On a robot's turning column, a 40 mm corrugated cable conduit starts toward the arm. Its end fitting needs a firm holder.

The holder stands on a level machined pad. Two M6 threads, 9 mm deep, lie 30 mm apart in it and 28 mm behind the plane where the fitting seats. The pad begins 14 mm behind that plane and ends at 50 mm, where the casting steps up 4 mm. They can't move, because an oil chamber lies under the rest of the pad. The conduit's axis is level, 40 mm above the pad and midway between the threads.

The fitting has a 51 mm square flange, 6 mm thick, with four 4.5 mm holes on a 41 mm square and a 34 mm bore. Nine cables run through it and on over the pad, and must not chafe. Allow 200 N of pull along the conduit as the arm swings. The area is hosed. 1,200 a year.

An angle of 4 mm S355 sheet, laser-cut and bent once, joins the level pad to the upright flange. It is 52 mm wide, just over the fitting's 51.

The foot is 48 mm long and reaches 20 mm beyond the screws. The back is 66 mm high. Its hole is 40 mm, 6 mm more than the fitting's bore, so that the cables touch the fitting's chamfered mouth and not the cut sheet. The sheet's rear edge lies 5 mm behind the bore, 1 mm of chamfer and 4 mm of sheet. In a 36 mm hole it would stand back only 1 mm, and a cable that leans 11° would rub on it; at 40 mm it stands back 3 mm, and a cable may lean 30°. The hole's lower edge is 20 mm up, well over the screw heads at 10 mm.

200 N at 40 mm height bends the sheet with 8 N m: 8,000 / (52 × 4² / 6) = 58 MPa, far below yield. Beside the 40 mm hole, the upper two screws' half of the pull gives 100 × 20.5 / (12 × 4² / 6) = 64 MPa, which is as harmless. The four M4 threads are cut straight into the 4 mm sheet, so no nuts have to be held behind it among the cables. Paint keeps off rust.

The model, in OpenSCAD:

```openscad
// Shoulder bracket.

$fn = 96;

CLEARANCE = 6.6;  // M6
SHOULDER_HOSE_AT = [18, -150, 348];
SHOULDER_PAD_Z = 308;
BRACKET_T = 4;
BRACKET_W = 52;
SHOULDER_SCREWS = [[-15, 28], [15, 28]];  // of the hose bracket, from its back; their threads lie over the thick rim of the oil chamber
FITTING_BORE = 34;
FITTING_HOLES = 41;
FITTING_THREAD = 4;  // M4
eps = 0.01;

// An angle of sheet: its foot lies on z = 0 and runs along +y, its back on y = 0.
foot = 48;
hose = SHOULDER_HOSE_AT[2] - SHOULDER_PAD_Z;  // height of the hose's axis
t = BRACKET_T;
top = hose + BRACKET_W / 2;

// A rectangle from the origin whose corner there is round.
module round_corner(size, r) {
    hull() {
        translate([r, r]) circle(r);
        translate([size[0] - 1, 0]) square([1, size[1]]);
        translate([0, size[1] - 1]) square([size[0], 1]);
    }
}

// Sketch coordinates are y, z.
module profile() {
    difference() {
        round_corner([foot, top], 2 * t);
        translate([t, t]) round_corner([foot, top], t);
    }
}

// A hole through the back, at x, z.
module back_hole(x, z, d) {
    translate([x, -eps, z])
        rotate([-90, 0, 0])
            cylinder(d = d, h = t + 2 * eps);
}

difference() {
    rotate([90, 0, 90])
        linear_extrude(BRACKET_W, center = true)
            profile();

    for (p = SHOULDER_SCREWS)
        translate([p[0], p[1], -eps])
            cylinder(d = CLEARANCE, h = t + 2 * eps);

    back_hole(0, hose, FITTING_BORE + 6);  // cables that lean out of the fitting clear the sheet

    for (u = [-1, 1], v = [-1, 1])
        back_hole(u * FITTING_HOLES / 2, hose + v * FITTING_HOLES / 2, FITTING_THREAD);
}
```
